Hand lever of a surface latch for kitchen cabinet doors, three to a cabinet: 900 a year. One design must serve doors hinged left or right.

Datum: the middle of the pivot; x toward the keeper, y toward the door, z up.
- Pivot: a 4 mm rivet along y. The latch plate's face is at y = 7, with a 0.5 mm spring washer on it; the door's face is at y = 9, beyond z = ±26.
- Keeper: an upright 1.5 thick at x = 9.5 to 11, or at x = 13.5 to 15 on the one latch that joins a pair of doors, with a notch open at the top, y = -2.5 to 3.5 at z = 0 and down to z = -4. Its front wall slopes 6 degrees, so that what drops in is wedged toward the door.
- The washer's friction holds the lever where it is left; it must lift out in under 50 degrees.
- Door pulled while latched: 50 N.
- Wet, floury fingers; bright finish.

One piece does three jobs. A 5 mm bar, 22 mm long, lies in the keeper's notch and passes well beyond it, so the door's position sideways isn't critical. Its end is rounded. A drop handle reaches 50 mm down and swells to 12 mm at the end, so wet fingers find it easily and can press the bar down into the wedge. The swelling clears the door by 3 mm.

The hub is 9 mm across and 12.8 long, with a 4.2 mm hole; with the washer it fills the space to the plate with 0.1 mm to spare. From the hub down, a rib 10 mm deep stiffens the slim neck.

At the farther keeper a 50 N pull acts about 10 mm out from the hub: 50 x 9.75 / 12.3 = 40 MPa in the bar, which cast brass bears. Front and back are alike, so the lever turned over suits the other hand. This shape, 900 a year, suits investment casting; the hole is drilled, and the lever tumbled and nickel plated.

The model, in OpenSCAD:

```openscad
// Latch lever. From the middle of its hub; turned over, it serves the other hand.

$fn = 96;

PLAY = 0.2;
HUB_L = 12.8;
HUB_D = 9;
BORE_D = 4.2;
BAR_D = 5;
BAR_L = 22;
BAR_FILLET = 2;
HANDLE_L = 50;
HANDLE_R = 6;
NECK_DEPTH = 10;

STEM_Z = -12;                          // the handle starts to swell here
GRIP_Z = HANDLE_R + 1 - HANDLE_L;      // the handle is widest here
STEPS = 48;
eps = 0.01;

// Point at t on the cubic Bezier curve through a and d
function bezier(a, b, c, d, t) =
    pow(1 - t, 3) * a + 3 * t * pow(1 - t, 2) * b
    + 3 * t * t * (1 - t) * c + pow(t, 3) * d;

module handle() {
    stem = [BAR_D / 2, STEM_Z];
    grip = [HANDLE_R, GRIP_Z];
    pull = [0, -(HANDLE_R - BAR_D / 2 + STEM_Z - GRIP_Z) / 3];

    // The end arc leaves the grip along the axis and meets it at the tip
    end_h = GRIP_Z + HANDLE_L;
    end_r = (HANDLE_R * HANDLE_R + end_h * end_h) / (2 * HANDLE_R);
    end_angle = acos((end_r - HANDLE_R) / end_r);

    rotate_extrude()
        polygon(concat(
            [[0, -HANDLE_L], [0, 0], [BAR_D / 2, 0]],
            [for (i = [0 : STEPS])
                bezier(stem, stem + pull, grip - pull, grip, i / STEPS)],
            [for (i = [1 : STEPS - 1])
                let (a = end_angle * i / STEPS)
                [HANDLE_R - end_r + end_r * cos(a), GRIP_Z - end_r * sin(a)]]
        ));
}

module neck() {
    width = BAR_D - PLAY;
    translate([0, 0, GRIP_Z])
        linear_extrude(height = -GRIP_Z)
            hull()
                for (side = [-1, 1])
                    translate([0, side * (NECK_DEPTH - width) / 2])
                        circle(d = width);
}

module bar() {
    rotate([0, 90, 0])
        rotate_extrude()
            polygon(concat(
                [[0, 0], [BAR_D / 2, 0]],
                [for (i = [0 : STEPS])
                    let (a = 90 * i / STEPS)
                    [BAR_D / 2 - BAR_FILLET + BAR_FILLET * cos(a),
                     BAR_L - BAR_FILLET + BAR_FILLET * sin(a)]],
                [[0, BAR_L]]
            ));
}

module hub() {
    rotate([90, 0, 0])
        cylinder(d = HUB_D, h = HUB_L, center = true);
}

module bore() {
    rotate([90, 0, 0])
        cylinder(d = BORE_D, h = HUB_L + 2 * eps, center = true);
}

difference() {
    union() {
        handle();
        neck();
        bar();
        hub();
    }
    bore();
}
```
